This clear, single-use plate holds 96 cell samples in V-bottom wells under a loose lid. Sizes are in mm from the bench and the plate's centre.

- Footprint 127.76 × 85.48, corners R3.18; flange 6.10 high, shoulder at least 1.27.
- Wells 12 × 8 at 9 pitch, centred; rims at 14.35, bottoms at least 1 up; 0.3 mL each. A film seals the rims.
- Lid: 124.6 × 82.6 inside, rear left corner cut 5.7 at 45°. Four pads land at 14.35, from y = ±39.3 outward, at x = ±58.5 (−53 at rear left).
- Stacking: the foot surrounds a ridge 124.3 × 82.3 outside, 0.8 wide and 1 high, which carries 8 N.
- Grippers: 26 N on the long sides, pads 20 wide.
- Spin, 0.2 mL fills: 3000 × g on a mat under the wells, 800 × g on the flange alone.
- Irradiated; used from −20 to 60 °C.
- 2,000,000 a year.

A 6.6 mm mouth and a 110° cone give about 0.35 mL, with the tip 1.1 mm above the bench. Walls of 1.1 to 1.2 mm leave at most 0.35 mm between neighbours, too thin for mould steel, so the tubes merge in R0.5 blends round 77 hollows.

I injection mould it in clear medical polystyrene, which stands the irradiation. The walls are drafted for a straight pull. The gate dimple lies 0.9 mm below the rims, clear of the film.

The flange is 1.3 mm thick: 26 N at its foot, 4.8 mm below the shoulder's underside, gives 22 MPa over a 20 mm pad. The upper wall is 124 × 82 mm at its foot with a 5.5 mm cut corner, which clears the lid and keys it. 

Ten ribs tie the wells to the wall for spins on the flange. Their lugs end 1 mm up and stand on the ridge. Grip and both spins need tests.

The part in build123d (millimetres):

```python
"""Plate."""

from math import radians, sin, sqrt, tan
from build123d import *

WALL = 1.3
DRAFT = 1
EDGE_R = 0.3
INNER_R, ROOT_R = 0.6, 0.4  # inside corners, and roots under the deck
LEAD_IN = 0.5  # chamfer in the mouth of the flange
DIMPLE_D = 2.8
DIMPLE_FLOOR_D, DIMPLE_H = 1.8, 0.3
BASE_L, BASE_W, BASE_R = 127.76, 85.48, 3.18
FLANGE_H = 6.1
PLATE_H = 14.35
BODY_L, BODY_W, BODY_R = 124, 82, 1
KEY = 5.5
DECK_SINK = 0.6  # the deck lies below the outer rim and the well rims
DECK_T = 1.2
DECK_TOP = PLATE_H - DECK_SINK
DECK_UNDER = DECK_TOP - DECK_T
UNDER_DECK = Plane.XY.offset(DECK_UNDER).reverse()
SHOULDER_UNDER = FLANGE_H - WALL
COLUMNS, ROWS, PITCH = 12, 8, 9
WELL_X, WELL_Y = (COLUMNS - 1) * PITCH / 2, (ROWS - 1) * PITCH / 2
MOUTH_D = 6.6
RIM_D, RIM_DRAFT = 8.4, 10
TUBE_D, TUBE_DRAFT = 8.8, 0.5  # outside, under the deck
BLEND_R = 0.5  # no steel would stand in the 0.2 to 0.4 between two tubes, so they run together in this radius
BORE_DRAFT = 1
CONE_ANGLE, CONE_WALL = 110, 1.1  # the included angle, and the wall square to the cone
APEX_Z = 0.75  # of the cone's outside; its rounded tip clears the bench by 1.1
TIP_R, KNEE_R = 0.5, 0.6  # inside the cone's tip and at its upper edge
TIP_RISE = 1 / sin(radians(CONE_ANGLE / 2)) - 1  # of a rounded tip over its apex, for each mm of radius
RIB_T, RIB_DRAFT = 1.3, 0.5
SIDE_RIBS_X = (-4 * PITCH, 0, 4 * PITCH)
END_RIBS_Y = (-3 * PITCH, 3 * PITCH)
RIB_Z = 6.3  # the blade's lower edge
END_LUG_L = 5.5  # in from the flange's outside
SIDE_LUG_L = 4
RIDGE_H = 1


def keyed_outline(offset, radius):
    """The upper wall's outline, moved outward by offset: a rounded rectangle without its A1 corner."""
    with BuildSketch(mode=Mode.PRIVATE) as outline:
        Rectangle(BODY_L + 2 * offset, BODY_W + 2 * offset)
        chamfer(outline.vertices().group_by(Axis.X)[0].sort_by(Axis.Y)[-1], KEY + offset * (2 - sqrt(2)))
        fillet(outline.vertices(), radius)
    return outline.sketch


def cone_knee(top_r, top_z, lean, apex_z):
    """Radius and height at which a tapered tube meets its cone."""
    taper, spread = tan(radians(lean)), tan(radians(CONE_ANGLE / 2))
    radius = (top_r - (top_z - apex_z) * taper) / (1 - taper / spread)
    return radius, apex_z + radius / spread


def well_cone(radius, knee_z):
    """The outside of a well's V bottom."""
    with BuildPart(mode=Mode.PRIVATE) as cone:
        with BuildSketch(Plane.XZ) as section:
            Polygon((0, APEX_Z), (radius, knee_z), (-radius, knee_z), align=None)
            fillet(section.vertices().sort_by(Axis.Y)[0], TIP_R + CONE_WALL)
            split(bisect_by=Plane.YZ)
        revolve(axis=Axis.Z)
    return cone.part


def well_bore():
    """The inside of a well: a tapered bore closed by a round-tipped cone."""
    apex_z = APEX_Z + CONE_WALL * (1 + TIP_RISE)
    radius, knee_z = cone_knee(MOUTH_D / 2, PLATE_H, BORE_DRAFT, apex_z)
    with BuildPart(mode=Mode.PRIVATE) as bore:
        with BuildSketch(Plane.XZ) as section:
            Polygon((0, apex_z), (radius, knee_z), (MOUTH_D / 2, PLATE_H), (-MOUTH_D / 2, PLATE_H), (-radius, knee_z), align=None)
            fillet(section.vertices().group_by(Axis.Y)[1], KNEE_R)
            fillet(section.vertices().sort_by(Axis.Y)[0], TIP_R)
            split(bisect_by=Plane.YZ)
        revolve(axis=Axis.Z)
    return bore.part


def well_gap(radius, knee_z):
    """The four-cornered hollow between four tubes, from the cones up to the deck."""
    with BuildPart(mode=Mode.PRIVATE) as gap:
        for z, tube_r in ((knee_z, radius), (DECK_UNDER, TUBE_D / 2)):
            with BuildSketch(Plane.XY.offset(z)):
                Rectangle(PITCH, PITCH)
                with GridLocations(PITCH, PITCH, 2, 2):
                    Circle(tube_r + BLEND_R, mode=Mode.SUBTRACT)
                offset(amount=BLEND_R)
        loft(ruled=True)
        chamfer(gap.edges().group_by(Axis.Z)[-1], ROOT_R)
    return gap.part


def rib(well_x, wall_x, flange_x, lug_l):
    """A blade along +x from the wells' centre line to the upper wall, and its lug under the shoulder."""
    wall_mid, flange_mid, shoulder_mid = wall_x - WALL / 2, flange_x - WALL / 2, FLANGE_H - WALL / 2
    lug_x = flange_x - lug_l
    lug_foot_x = lug_x + (RIB_Z - RIDGE_H) * tan(radians(DRAFT))
    with BuildPart(mode=Mode.PRIVATE) as blade:
        with BuildSketch(Plane.XZ) as side:
            Polygon((well_x, DECK_UNDER), (well_x, RIB_Z), (lug_x, RIB_Z), (lug_foot_x, RIDGE_H), (flange_mid, RIDGE_H),
                    (flange_mid, shoulder_mid), (wall_mid, shoulder_mid), (wall_mid, DECK_UNDER), align=None)
            fillet(side.vertices().sort_by_distance((lug_x, RIB_Z))[0], EDGE_R)
        extrude(amount=RIB_T / 2, both=True)
        draft(blade.faces().filter_by(Axis.Y), UNDER_DECK, RIB_DRAFT)
    return blade.part


wall_lean = (PLATE_H - FLANGE_H) * tan(radians(DRAFT))
knee_r, knee_z = cone_knee(TUBE_D / 2, DECK_UNDER, TUBE_DRAFT, APEX_Z)
side_rib = rib(WELL_Y, BODY_W / 2, BASE_W / 2, SIDE_LUG_L)
end_rib = rib(WELL_X, BODY_L / 2, BASE_L / 2, END_LUG_L)

with BuildPart() as plate:
    # Flange and upper wall
    with BuildSketch():
        RectangleRounded(BASE_L, BASE_W, BASE_R)
    extrude(amount=FLANGE_H, taper=DRAFT)
    fillet(plate.edges().group_by(Axis.Z)[-1], EDGE_R)
    with BuildSketch(Plane.XY.offset(FLANGE_H)):
        add(keyed_outline(0, BODY_R))
    extrude(amount=PLATE_H - FLANGE_H, taper=DRAFT)
    levels = plate.edges(Select.LAST).group_by(Axis.Z)
    fillet(levels[0] + levels[-1], EDGE_R)

    # Hollow underside, with its lead-in
    with BuildSketch():
        RectangleRounded(BASE_L - 2 * WALL, BASE_W - 2 * WALL, BASE_R - WALL)
    extrude(amount=SHOULDER_UNDER, taper=DRAFT, mode=Mode.SUBTRACT)
    fillet(plate.edges(Select.LAST).group_by(Axis.Z)[-1], INNER_R)
    with BuildSketch(Plane.XY.offset(SHOULDER_UNDER)):
        add(keyed_outline(-WALL, INNER_R))
    extrude(amount=DECK_UNDER - SHOULDER_UNDER, taper=DRAFT, mode=Mode.SUBTRACT)
    fillet(plate.edges(Select.LAST).group_by(Axis.Z)[0], EDGE_R)
    chamfer(plate.faces().sort_by(Axis.Z)[0].inner_wires()[0].edges(), LEAD_IN)

    # Sunken deck; its row letters and column numbers are left off
    with BuildSketch(Plane.XY.offset(PLATE_H)):
        add(keyed_outline(-WALL - wall_lean, INNER_R))
    extrude(amount=-DECK_SINK, taper=DRAFT, mode=Mode.SUBTRACT)
    fillet(plate.edges(Select.LAST).group_by(Axis.Z)[0], EDGE_R)

    # Well rims
    with BuildSketch(Plane.XY.offset(DECK_TOP)):
        with GridLocations(PITCH, PITCH, COLUMNS, ROWS):
            Circle(RIM_D / 2)
    extrude(amount=DECK_SINK, taper=RIM_DRAFT)

    # The tubes hang from the deck as one block
    with BuildSketch(UNDER_DECK):
        with GridLocations(PITCH, PITCH, COLUMNS, ROWS):
            Circle(TUBE_D / 2 + BLEND_R)
        Rectangle(2 * WELL_X, 2 * WELL_Y)
        offset(amount=-BLEND_R)
    extrude(amount=DECK_UNDER - knee_z, taper=TUBE_DRAFT)

    # Ribs, three on each side and two at each end; in a stack their lugs stand on the ridge of the lid below
    add([Rot(Z=turn) * Pos(Y=x) * side_rib for x in SIDE_RIBS_X for turn in (90, -90)]
        + [Rot(Z=turn) * Pos(Y=y) * end_rib for y in END_RIBS_Y for turn in (0, 180)])

    # Radii in the roots of ribs, tubes and wall
    fillet(plate.edges(Select.NEW).filter_by(Plane.XY, reverse=True), BLEND_R)
    fillet(plate.faces().filter_by(lambda face: face.is_coplanar(UNDER_DECK)).edges(), ROOT_R)

    # Hollows between the tubes
    with GridLocations(PITCH, PITCH, COLUMNS - 1, ROWS - 1):
        add(well_gap(knee_r, knee_z), mode=Mode.SUBTRACT)

    # Gate dimple: its floor lies 0.9 under the rims on which a film seals
    with Locations((0, 0, DECK_UNDER - DIMPLE_H / 2)):
        Cone(DIMPLE_FLOOR_D / 2, DIMPLE_D / 2, DIMPLE_H)
    with Locations((0, 0, DECK_TOP - DIMPLE_H / 2)):
        Cone(DIMPLE_FLOOR_D / 2, DIMPLE_D / 2, DIMPLE_H, mode=Mode.SUBTRACT)

    # V bottoms and bores
    with GridLocations(PITCH, PITCH, COLUMNS, ROWS):
        add(well_cone(knee_r, knee_z))
        add(well_bore(), mode=Mode.SUBTRACT)

result = plate.part
```
